Inside a bench frame, a four-way pipe cross has to be joined to its neighbours almost face to face. Design the piece that does it. Measured from the cross's centre along the joint's axis, the cross's face is at 48 mm and the neighbour's at 49 mm. That 1 mm gap may come out anywhere from 0 to 1.2 mm, because the neighbour is turned until it stands upright. The neighbour is a tee in four places and a closed cap in two.

All sockets are 1 1/2 pipe threads to ISO 7-1, tight at 17.5 mm engaged; the cap's is 20 mm deep. A step on the frame pushes the tee up with 500 N at 97 mm. Sway twists the joint by up to 39 N m, and wrenching by about 200 N m. Indoors; the frame is painted after assembly. We need 1,200 a year.

Two engagements of 17.5 mm and the 1 mm gap make a piece 36 mm long. A stock close nipple is longer and would hold the faces further apart, so this one is cut from pipe: mild steel S235, 48.3 mm outside with a 3.7 mm wall.

At this length there is no room for plain pipe between the threads. The two taper threads meet in the middle, and the whole outside is threaded. Each end has a 2 mm chamfer to start it in the socket. In the cap, 2.5 mm stays free beyond the end.

The exposed thread in the gap is the section to check. The 500 N acts 49 mm from it, which is 24.5 N m, or 9 MPa at the thread root. The wrench's 200 N m gives about 37 MPa in shear. Both are small for this steel.

It is sawn, faced, chamfered and threaded on a lathe, and left bare for the frame's paint.

The part in OpenSCAD (millimetres):

```openscad
// Stub. Its end in the cross is z = 0, 30.5 mm from the cross's centre; +z points to the neighbour.

$fn = 96;

PIPE_D = 48.3;
PIPE_WALL = 3.7;
THREAD_D = 47.8;
MAKE_UP = 17.5;  // 12.7 by hand and two turns with the wrench
PIPE_CHAMFER = 2;
GAP = 1;  // between the faces of two fittings on one stub
STUB_L = GAP + 2 * MAKE_UP;  // shorter than a stock close nipple

module stub() {
    bore_r = PIPE_D / 2 - PIPE_WALL;
    thread_r = THREAD_D / 2;

    rotate_extrude()
        polygon([
            [bore_r, 0],
            [thread_r - PIPE_CHAMFER, 0],
            [thread_r, PIPE_CHAMFER],
            [thread_r, STUB_L - PIPE_CHAMFER],
            [thread_r - PIPE_CHAMFER, STUB_L],
            [bore_r, STUB_L]
        ]);
}

stub();
```
